Three gear motors in a robot's forearm each drive a spur gear. The cast housing cannot hold the centre distances closely enough, so something between motor and housing must set the backlash.

1. Datum: the motor's mounting face. The housing has a 64.03 mm bore right through its 12 mm wall.
2. That bore's axis lies 0.15 mm beside the motor's nominal axis, square to the line between the gears.
3. The motor's pilot is 59.98 mm across and 3 mm long. Its pinion, 58 mm across, must pass through.
4. Gears: module 2, 20°, cut with 0.16 mm of backlash. It must be adjustable down to 0.06 mm and up to 0.25 mm.
5. The setting must last for the robot's life. The motor's own four screws carry its torque.
6. 900 a year.

A sleeve with its bore off centre gives a fine, stepless setting without loose shims. Moving a 20° gear pair by e changes its backlash by 2·e·tan 20°. With 0.15 mm that is 0.11 mm, so 0.16 can be set from 0.05 to 0.27 mm. The housing's bore is offset by the same 0.15 mm, so the motor stands on its nominal axis at mid-travel, and a quarter turn either way moves it fully in or out.

The bush is 64 mm outside and 60 mm inside, so its wall runs from 1.85 to 2.15 mm. It is turned from C45 tube and its bore ground off centre, because the pilot's fit decides the setting. It fills the wall's 12 mm, which gives a long seat for bonding once the backlash is right. A 2.5 mm hole on the thick side takes a pin key for turning it.

The model, in CadQuery:

```python
"""Motor bush."""

import cadquery as cq

housing_crease = 55
motor_seat = 43
bush_throw = 0.15
bush_wall = 2
gearhead_pilot = 60


def eccentric_bush(bore, length):
    """Turned by a pin key in the hole on its thick side, and then bonded."""
    eccentric_bore = cq.Workplane("XY").center(bush_throw, 0).circle(bore / 2).extrude(length)
    key_hole = (
        cq.Workplane("YZ", origin=(-(bore / 2 + bush_wall), 0, length - 4))
        .circle(2.5 / 2)
        .extrude(bush_wall + 0.5)
    )
    return (
        cq.Workplane("XZ")
        .polyline(bush_profile(bore, length))
        .close()
        .revolve(360, (0, 0, 0), (0, 1, 0))
        .cut(eccentric_bore)
        .cut(key_hole)
    )


def bush_profile(bore, length):
    """The half section (radius, z), with 0.8 chamfers inside and 0.3 outside."""
    inner, outer = bore / 2 - 0.25, bore / 2 + bush_wall
    return [
        (inner + 0.8, 0),
        (outer - 0.3, 0),
        (outer, 0.3),
        (outer, length - 0.3),
        (outer - 0.3, length),
        (inner + 0.8, length),
        (inner, length - 0.8),
        (inner, 0.8),
    ]


motor_bush = (gearhead_pilot, housing_crease - motor_seat)

result = eccentric_bush(*motor_bush)
```
